This gear drives the base axis's hollow reducer, and the robot's cables pass through its middle. Heights are measured up from the reducer's input face.

- Input face: a centring recess 100 mm across and 5 deep, and six M6 threads, 10 deep, on a 134 circle.
- Pinion: module 2.5, 26 teeth, 20° pressure angle, 140 mm from the axis, with teeth from height 3 to 31.
- Reduction from pinion to gear: about 3.3.
- A fixed cable tube, 80 mm across, runs through the centre.
- A thin bearing, 100 × 125 × 13, steadies the top; its lower face lies at height 38. Nothing clamps its inner ring.
- Beyond radius 62 the housing's roof is at height 35.

Peak torque is 150 N m at up to 875 rpm, in grease. Make 200 a year.

At 140 mm centres and module 2.5 the two gears share 112 teeth. With 26 on the pinion, 86 are left, a ratio of 3.31.

The peak tooth force is 150 / 0.1075 = 1.4 kN. The rim is 24 mm wide and 21 mm of it meshes, so the teeth are lightly loaded. They are case-hardened for wear. The blank is turned from 16MnCr5, drilled, hobbed and hardened, and its seats are then ground.

A spigot, 4 mm high, centres the gear in the reducer's recess. Six M6 screws sit in counterbores 7 mm deep. That leaves 17 mm under the heads, so 25 mm screws enter the threads by 8 mm.

Above the rim a 106 mm hub rises to height 38 and gives the bearing's inner ring a shoulder. The seat above it is 100.03 mm, a press fit, because only the fit holds that ring. The 86 mm bore clears the cable tube by 3 mm all round.

The model, in CadQuery:

```python
"""Centre gear."""

import math
import cadquery as cq

CLEARANCE = {3: 3.4, 4: 4.5, 5: 5.5, 6: 6.6, 8: 9, 10: 11, 12: 13.5, 16: 16.5, 20: 22}
COUNTERBORE = {4: 8, 5: 10, 6: 11, 8: 15, 10: 18, 12: 20}
FIT = 0.04  # comes off every spigot that slides into its bore
PRESS = 0.03  # interference of a pressed pin, bush or bearing ring; such a bearing has C3 clearance
LEAD = 0.5  # lead-in chamfer

PRESSURE_ANGLE = 20
BACKLASH = 0.06


def tip_of(module, teeth):
    return module * (teeth + 2)


def flank(module, teeth, thinner):
    """(radius, half the tooth's angle) at the root, at the foot of the involute, half way up and at the tip."""
    involute = lambda a: math.tan(a) - a
    pitch, alpha = module * teeth / 2, math.radians(PRESSURE_ANGLE)
    base, root, tip = pitch * math.cos(alpha), pitch - 1.25 * module, pitch + module
    half = lambda r: (math.pi / 2 - thinner) / teeth + involute(alpha) - involute(math.acos(base / r))
    foot = max(base, root + 0.3 * module)
    return [(root, half(foot) + 0.2 * module / root), *((r, half(r)) for r in (foot, (foot + tip) / 2, tip))]


def tooth_gaps(module, teeth, low, high):
    """The solids between the teeth."""
    step = math.pi / teeth
    left, right = (
        [
            (r * math.cos(step + side * (step - half)), r * math.sin(step + side * (step - half)))
            for r, half in flank(module, teeth, BACKLASH)
        ]
        for side in (1, -1)
    )
    outer = tip_of(module, teeth) / 2 + module
    gap = (
        cq.Workplane("XY", origin=(0, 0, low))
        .moveTo(*left[1])
        .lineTo(*left[0])
        .lineTo(*right[0])
        .lineTo(*right[1])
        .threePointArc(right[2], right[3])
        .lineTo(outer * math.cos(step), outer * math.sin(step))
        .lineTo(*left[3])
        .threePointArc(left[2], left[1])
        .close()
        .extrude(high - low)
        .val()
    )
    return cq.Workplane("XY").polarArray(0, 0, 360, teeth).eachpoint(lambda loc: gap.moved(loc))


B6820_BORE, B6820_WIDTH = 100, 13
TUBE_D = 80
GEAR_LOW = 270
GEAR_ROOF = 305
MODULE, TEETH = 2.5, 86
TEETH_LOW, TEETH_HIGH = 0, 24  # the teeth run between these heights; the first one points along +x
J1_BEARING_Z = GEAR_ROOF + 3
RING_PCD, RING_COUNT, RING_SIZE = 134, 6, 6  # the screw circle
CENTRE_SINK, CENTRE_BORE = 7, TUBE_D + 6

bottom = -4
shoulder = J1_BEARING_Z - GEAR_LOW
top = shoulder + B6820_WIDTH - 1
bore_r = CENTRE_BORE / 2
spigot_r = (100 - FIT) / 2
tip_r = tip_of(MODULE, TEETH) / 2
collar_r = (B6820_BORE + 6) / 2
seat_r = (B6820_BORE + PRESS) / 2

# half section: up the outside and down the inside, with a lead-in on every outer corner
CENTRE_BLANK = [
    (spigot_r - LEAD, bottom),
    (spigot_r, bottom + LEAD),
    (spigot_r, TEETH_LOW),
    (tip_r - LEAD, TEETH_LOW),
    (tip_r, TEETH_LOW + LEAD),
    (tip_r, TEETH_HIGH - LEAD),
    (tip_r - LEAD, TEETH_HIGH),
    (collar_r, TEETH_HIGH),
    (collar_r, shoulder - LEAD),
    (collar_r - LEAD, shoulder),
    (seat_r, shoulder),
    (seat_r, top - LEAD),
    (seat_r - LEAD, top),
    (bore_r + LEAD, top),
    (bore_r, top - LEAD),
    (bore_r, bottom + LEAD),
    (bore_r + LEAD, bottom),
]

gear = (
    cq.Workplane("XZ")
    .polyline(CENTRE_BLANK)
    .close()
    .revolve(360, (0, 0), (0, 1))
    .cut(tooth_gaps(MODULE, TEETH, TEETH_LOW, TEETH_HIGH))
)

# Screw holes through the flange, sunk from the top of the teeth
gear = (
    gear.copyWorkplane(cq.Workplane("XY", origin=(0, 0, TEETH_HIGH)))
    .polarArray(RING_PCD / 2, 180 / RING_COUNT, 360, RING_COUNT)
    .cboreHole(CLEARANCE[RING_SIZE], COUNTERBORE[RING_SIZE], CENTRE_SINK)
)

result = gear
```
